- One sheet of a servo motor's stator stack, which is 40 mm long. 32,000 sheets a year.
- The stack is bonded into a 76 mm bore.
- Inside it turns a 10-pole rotor of 41 mm at up to 3,400 rpm, with at least 0.4 mm clearance a side. Flux is 0.32 mWb a pole.
- Twelve coils, each on a tooth of its own: 66 turns of wire 0.63 mm over the enamel. The slots are lined with 0.25 mm paper.
- A winding needle 1.8 mm thick enters each slot from the bore and needs a 2.4 mm lane between the coils.
- Plastic end caps plug in with 1.5 mm pins at radius 35.3, one in line with each tooth.
- Four 2 mm fixture pins at radius 38, each in line with a tooth, align the sheets.

At 32,000 a year a progressive die pays. The strip is M400-50A, 0.5 mm thick and coated with bonding varnish, so 80 sheets make the stack without welds or rivets. The field changes at 283 Hz; thinner sheet would lose less but need more strokes.

The tooth is 5.6 mm wide: 0.32 mWb over 5.6 x 40 mm is 1.43 T. The yoke carries half of that flux. Midway between two teeth it is 2.8 mm thick, from radius 35.2 to 37.98, and reaches 1.43 T too. In the slot, each coil side has 33 mm² beside the needle's lane, and 66 wires fill 20.6 mm² of it, or 62%.

The slot's mouth is 2.5 mm, which gives the needle 0.35 a side. The bore of 42 leaves 0.5 mm round the rotor.

Twelve 1.6 mm holes take the caps' pins, and four round notches in the rim take the fixture's. The outside is 75.96, to slide into the housing with room for adhesive.

CAD program (FreeCAD, mm):

```python
"""Lamination."""

import math
import FreeCAD as App
import Part
from FreeCAD import Vector

SLOTS = 12
STACK_D, STACK_BORE, STACK_PLAY = 76, 42, 0.04
SHEET = 0.5
TOOTH_W, SHOE_R, YOKE_R, SLOT_MOUTH, SLOT_CORNER = 5.6, 22.5, 34, 2.5, 0.4
NOTCH_D, NOTCHES = 2, 4  # the fixture's pins lie in these, to stack the sheets
POST_R = 35.3
FOOT_HOLE = 1.6


def polar(radius, degrees):
    return radius * math.cos(math.radians(degrees)), radius * math.sin(math.radians(degrees))


HALF_SLOT = 180 / SLOTS


def slot_edge(radial, gap):
    """How far a tooth's parts may reach sideways and stay gap / 2 from the middle of the slot."""
    return radial * math.tan(math.radians(HALF_SLOT)) - gap / 2 / math.cos(math.radians(HALF_SLOT))


def slot_outline():
    """The slot that follows the tooth on +x, as (x, y, corner radius). Its mouth runs on into the bore."""
    inside = STACK_BORE / 2 - 2
    half = [(inside, slot_edge(inside, SLOT_MOUTH), SLOT_CORNER), (SHOE_R, slot_edge(SHOE_R, SLOT_MOUTH), SLOT_CORNER), (SHOE_R, TOOTH_W / 2, SLOT_CORNER), (YOKE_R, TOOTH_W / 2, SLOT_CORNER)]
    other = [(*polar(math.hypot(x, y), 2 * HALF_SLOT - math.degrees(math.atan2(y, x))), r) for x, y, r in half]
    return [*half, (YOKE_R, slot_edge(YOKE_R, 0), SLOT_CORNER), *other[::-1]]


def rounded_face(outline):
    """A face inside the closed outline of (x, y, corner radius)."""
    points = [Vector(x, y, 0) for x, y, r in outline]
    arcs = []
    for i, (x, y, r) in enumerate(outline):
        corner = points[i]
        back = (points[i - 1] - corner).normalize()
        ahead = (points[(i + 1) % len(points)] - corner).normalize()
        half_angle = back.getAngle(ahead) / 2
        inward = (back + ahead).normalize()
        reach = r / math.tan(half_angle)
        arcs.append((corner + back * reach, corner + inward * (r / math.sin(half_angle) - r), corner + ahead * reach))
    edges = []
    for i, arc in enumerate(arcs):
        edges.append(Part.Arc(*arc).toShape())
        edges.append(Part.LineSegment(arc[2], arcs[(i + 1) % len(arcs)][0]).toShape())
    return Part.Face(Part.Wire(edges))


NOTCH_PLACES = [polar(STACK_D / 2, k * 360 / NOTCHES) for k in range(NOTCHES)]
FOOT_PLACES = [polar(POST_R, k * 360 / SLOTS) for k in range(SLOTS)]

slot = rounded_face(slot_outline()).extrude(Vector(0, 0, SHEET))

lamination = Part.makeCylinder((STACK_D - STACK_PLAY) / 2, SHEET)
lamination = lamination.cut(Part.makeCylinder(STACK_BORE / 2, SHEET))
cuts = [slot.rotated(Vector(0, 0, 0), Vector(0, 0, 1), k * 360 / SLOTS) for k in range(SLOTS)]
cuts += [Part.makeCylinder(NOTCH_D / 2, SHEET, Vector(x, y, 0)) for x, y in NOTCH_PLACES]
cuts += [Part.makeCylinder(FOOT_HOLE / 2, SHEET, Vector(x, y, 0)) for x, y in FOOT_PLACES]
lamination = lamination.cut(cuts).removeSplitter()

result = lamination
Part.show(result)
```
